A servo motor's stator core, 72 mm across and 22.5 mm long, is held and cooled by this housing section, 32.5 mm long and 80 mm square, from -20 to 95 °C and against 1.91 N m. Measured from its front end, the core starts at 2 mm and has an ear 3 mm wide that reaches a radius of 37.2 mm at 60° from horizontal (angles count anticlockwise from the right, seen from behind); spigots enter in front (70.95 mm, 1.4 mm long) and behind (71.87 mm, 2 mm long), and four M4 screws of 2 kN each pass at 30° and every 90° on an 83 mm circle. Keys must reach M6 bolts on the diagonals of a 90 mm circle from behind, a 6.9 mm cable bush with an O-ring round it enters the top at 27.5 mm, with M2 screws 7.9 mm to each side at 24.7 mm and 8.5 mm at 30.5 mm, and 20,000 are needed yearly.

The section is the same from end to end, so it is extruded, sawn and bored. Aluminium carries the heat out but grows more than steel: by 95 °C a 72 mm fit loses about 0.06 mm. I bore the seat to 71.92 mm, which leaves 0.02 mm hot, and run a groove 3.3 mm wide along the bore for the core's ear in case tolerances take that too.

The corners are hollowed to a 7 mm radius about the M6 bolts, which leaves 2 mm of wall. The shrink fit strains these thin places most, an estimated 194 MPa at the skin, so the alloy is 6061-T6 with 240 MPa of yield. At -20 °C the fit tightens and the skin already yields locally, so I make it no tighter.

The front 2 mm is bored to 71 mm for the spigot, and the step stops the core. The M2 holes on top are blind, 3.6 mm deep, so that no water reaches the bore through them.

The part in CadQuery (millimetres):

```python
"""Frame. Extruded with its key groove; the stator core is shrunk in from the rear, up to a shoulder."""

from math import hypot
import cadquery as cq

SIZE = 80
HOLLOW_AT, HOLLOW_R, EDGE_R = 24.8, 7, 2.5  # corner hollows that let a key reach the mounting bolts
FRAME_AT = 11.5  # the frame's front end; this, REAR_AT, STACK_AT and GLAND_AT count from the motor's mounting face
REAR_AT = 44
FRAME_L = REAR_AT - FRAME_AT
CHAMFER = 0.3
TIE_PCD = 83
TIE_ANGLE = 30
TIE_CLEAR_D = 4.3
FRONT_SPIGOT_D = 71
STATOR_D = 72
SHRINK = 0.08
STACK_AT = 13.5
KEY_ANGLE, KEY_W, KEY_TOP, KEY_PLAY = 60, 3, 37.2, 0.3  # an ear of the yoke, in a groove of the frame
GLAND_AT = 39
BLOCK_SCREWS_AT = ((7.9, -2.8), (8.5, 3))
BLOCK_SCREW_D = 2
BLOCK_HOLE_DEPTH = 3.6  # blind, as the holes lie outside the O-ring
OUTLET_D = 7

BLOCK_HOLES = [(side * x, y) for x, y in BLOCK_SCREWS_AT for side in (-1, 1)]


def from_axis(edge):
    return hypot(edge.Center().x, edge.Center().y)


# The square with four hollowed corners.
body = (
    cq.Workplane("XY")
    .rect(SIZE, 2 * HOLLOW_AT)
    .extrude(FRAME_L)
    .union(cq.Workplane("XY").rect(2 * HOLLOW_AT, SIZE).extrude(FRAME_L))
)
body = body.edges("|Z").filter(lambda e: from_axis(e) > SIZE / 2).fillet(EDGE_R)
body = body.edges("|Z").filter(lambda e: from_axis(e) < SIZE / 2).fillet(HOLLOW_R)
body = body.faces("<Z").edges().chamfer(CHAMFER)

front_r, seat_r, shoulder = FRONT_SPIGOT_D / 2, (STATOR_D - SHRINK) / 2, STACK_AT - FRAME_AT
bore = (
    cq.Workplane("XZ")
    .polyline([
        (0, 0), (front_r + CHAMFER, 0), (front_r, CHAMFER), (front_r, shoulder), (seat_r, shoulder),
        (seat_r, FRAME_L - CHAMFER), (seat_r + CHAMFER, FRAME_L), (0, FRAME_L),
    ])
    .close()
    .revolve(360, (0, 0, 0), (0, 1, 0))
)

key_groove = (
    cq.Workplane("XY")
    .center(KEY_TOP + KEY_PLAY - KEY_W, 0)
    .rect(2 * KEY_W, KEY_W + KEY_PLAY)
    .extrude(FRAME_L)
    .edges("|Z")
    .fillet(0.5)
    .rotate((0, 0, 0), (0, 0, 1), KEY_ANGLE)
)

tie_holes = (
    cq.Workplane("XY")
    .polarArray(TIE_PCD / 2, TIE_ANGLE, 360, 4)
    .circle(TIE_CLEAR_D / 2)
    .extrude(FRAME_L)
)

top = cq.Plane(origin=(0, SIZE / 2, GLAND_AT - FRAME_AT), xDir=(-1, 0, 0), normal=(0, 1, 0))
outlet = cq.Workplane(top).circle(OUTLET_D / 2).extrude(-8)
block_holes = cq.Workplane(top).pushPoints(BLOCK_HOLES).circle(BLOCK_SCREW_D / 2).extrude(-BLOCK_HOLE_DEPTH)

result = body.cut(bore).cut(key_groove).cut(tie_holes).cut(outlet).cut(block_holes)
```
